One of two end walls for a malt mill's hopper; 4,000 a year. Datum: x outward from the end block's inner face, y from mid-width, z up from the frame's top.

The wall rises from x 0, leaning out 11.5°, to a rim at z 220. An M3 screw through the block at y 0, z −5 holds it; the nut must never drop into the rollers, which turn 1 mm from the block with their tops up to z −11. The side walls, 1.2 mm sheet, lean out 17°, their outer faces starting at y ±37.5. Each corner has three M3 screws at 104 mm pitch, 6.9 mm from the corner along the side wall, the middle one 112 mm up this wall's slope. The frame's side plates offer top edges at z 0, y ±37.5 to ±39. A rubber trim, 7.5 mm high with its middle at the rim's z 220, grips the sheet's top edge. A knock of 50 N at the rim pulls 300 N at the retaining screw. Damp, dusty; touches food.

I fold the wall from one piece of 5052-H32 aluminium, a bending alloy that does not rust. It is laser-cut, 1.21 mm thick, with 1.3 mm inside radii.

A 10 mm lip at the bottom lies flat against the block and ends about 1 mm above the highest roller. Its 4.2 mm hole takes a clinch nut, which cannot fall out. The nut's shank is 0.9 mm long, so at 300 N the hole's edge sees 300/(4.2 × 0.9) = 79 MPa, well below the alloy's yield.

Two flanges, 9.5 mm wide, lap over the outside of the side walls. Because both walls lean, the bend is 86.7° and not 90°. Each flange has three 3.4 mm holes and runs on below its bend as a foot, which stands on the side plate. Without the feet the hopper would rock about its two retaining screws.

The lip is bent first, then the flanges.

The part in FreeCAD (millimetres):

```python
"""End panel, drawn on the wall's outer face from the brief's origin: x across the wall (the brief's y), y up its slope, z inward.

END_WALL is its place in the mill, measured from the mill's middle and the frame's underside, as are INNER_X and KEEP_Z.
"""

from math import acos, atan, atan2, copysign, cos, degrees, radians, sin, tan

import FreeCAD as App
import Part
from FreeCAD import Vector

CLEAR = {3: 3.4, 5: 5.5, 8: 8.4}
BLOCK_W = 75
BLOCK_H = 50
INNER_X = 64.5  # inner faces of the blocks
KEEP_M = 3
KEEP_Z = 45
SHEET = 1.21
BEND_R, CORNER_R = 1.3, 2
HOPPER_H, END_LEAN, SIDE_LEAN = 220, 11.5, 17  # from the top of the frame to the middle of the rim
FLANGE_W, FLANGE_START, FLANGE_END_ANGLE = 9.5, 6, 75
SEAM_M = 3
SEAM_COUNT = 3
SEAM_PITCH = 104
SEAM_INSET = 4.5
LIP_L = 10  # lies against the block and carries the retaining nut
RIM_SEAT = 1.5  # the sheet's edge stands this far above the middle of the rim's rubber trim
CLINCH = {3: (6.3, 1.5, 4.2, 0.9)}  # self-clinching nut: across, high, shank across, shank long
A, B = radians(END_LEAN), radians(SIDE_LEAN)
END_WALL = App.Placement(
    Vector(-INNER_X, 0, BLOCK_H),
    App.Rotation(Vector(0, 1, 0), Vector(-sin(A), 0, cos(A)), Vector(cos(A), 0, sin(A)), "ZXY"),
)
END_SLOPE = HOPPER_H / cos(A) - SHEET / 2 * tan(A) + RIM_SEAT
FLANGE_ANGLE = degrees(acos(sin(A) * sin(B)))


def bend_frames(start, end, angle):
    """For a bend on the left of a wall's edge: the middle of that edge, the height of the bend's axis, and the leg's root."""
    along = end - start
    edge = App.Placement((start + end) * 0.5, App.Rotation(Vector(0, 0, 1), degrees(atan2(along.y, along.x))))
    rise = SHEET + BEND_R if angle > 0 else -BEND_R
    turn = App.Placement(Vector(0, 0, rise), App.Rotation(Vector(1, 0, 0), angle))
    root = edge * turn * App.Placement(Vector(0, 0, -rise), App.Rotation())
    return edge, rise, root


def polygon_face(points):
    return Part.Face(Part.makePolygon([*points, points[0]]))


def leg_plate(corners, holes, diameter):
    """A flat leg from its corners, with the outer two rounded, and its holes."""
    plate = polygon_face([Vector(x, y, 0) for x, y in corners]).extrude(Vector(0, 0, SHEET))
    top = max(y for _, y in corners)
    outer = [
        e
        for e in plate.Edges
        if all(abs(v.Y - top) < 1e-6 for v in e.Vertexes) and abs(e.Vertexes[0].X - e.Vertexes[-1].X) < 1e-6
    ]
    plate = plate.makeFillet(CORNER_R, outer)
    for x, y in holes:
        plate = plate.cut(Part.makeCylinder(diameter / 2, SHEET + 2, Vector(x, y, -1)))
    return plate


def folded(wall, legs):
    """A sheet panel from the corners of its wall and its legs (start, end, angle, plate)."""
    panel = polygon_face(wall).extrude(Vector(0, 0, SHEET))
    for start, end, angle, leg in legs:
        edge, rise, root = bend_frames(start, end, angle)
        half = (end - start).Length / 2
        section = polygon_face(
            [Vector(-half, 0, 0), Vector(half, 0, 0), Vector(half, 0, SHEET), Vector(-half, 0, SHEET)]
        )
        bend = section.revolve(Vector(0, 0, rise), Vector(copysign(1, angle), 0, 0), abs(angle))
        bend.Placement = edge
        flat = leg.copy()
        flat.Placement = root
        panel = panel.fuse(bend).fuse(flat)
    return panel.removeSplitter()


def wall_corners(half, taper, y):
    """Left and right ends of a wall's flat at height y, where the corner bends begin."""
    x = half + y * taper - (BEND_R + SHEET) * tan(radians(FLANGE_ANGLE / 2)) / cos(atan(taper))
    return Vector(-x, y, 0), Vector(x, y, 0)


def end_corners(y):
    return wall_corners(BLOCK_W / 2 + SHEET / cos(B), cos(A) * tan(B), y)


def flange_edges():
    low, high = end_corners(FLANGE_START), end_corners(END_SLOPE - FLANGE_START)
    return (low[0], high[0]), (high[1], low[1])


def flange_plate(start, end):
    """A flange runs on below its bend as a foot, which stands on the edge of a side plate so that the hopper cannot rock."""
    root = END_WALL * bend_frames(start, end, FLANGE_ANGLE)[2]
    x_dir = root.Rotation.multVec(Vector(1, 0, 0))
    y_dir = root.Rotation.multVec(Vector(0, 1, 0))
    up, half = copysign(1, x_dir.z), (end - start).Length / 2
    head = [(up * (half - y / tan(radians(FLANGE_END_ANGLE))), y) for y in (0, FLANGE_W)]
    foot = [((BLOCK_H - root.Base.z - y * y_dir.z) / x_dir.z, y) for y in (FLANGE_W, 0)]
    seam = [((i - (SEAM_COUNT - 1) / 2) * SEAM_PITCH, SEAM_INSET) for i in range(SEAM_COUNT)]
    return leg_plate([*head, *foot], seam, CLEAR[SEAM_M])


def end_panel_plates():
    """An end wall: two flanges lap over the side walls, and a lip with a clinched nut is screwed to the block."""
    knee = BEND_R * tan(A / 2)
    low, high = end_corners(knee), end_corners(END_SLOPE)
    wall = [*low, *high[::-1]]
    half = low[1].x
    lip = leg_plate(
        [(-half, 0), (half, 0), (half, LIP_L), (-half, LIP_L)],
        [(0, BLOCK_H - KEEP_Z - knee)],
        CLINCH[KEEP_M][2],
    )
    return wall, [(*low[::-1], -END_LEAN, lip), *[(*edge, FLANGE_ANGLE, flange_plate(*edge)) for edge in flange_edges()]]


result = folded(*end_panel_plates())
Part.show(result)
```
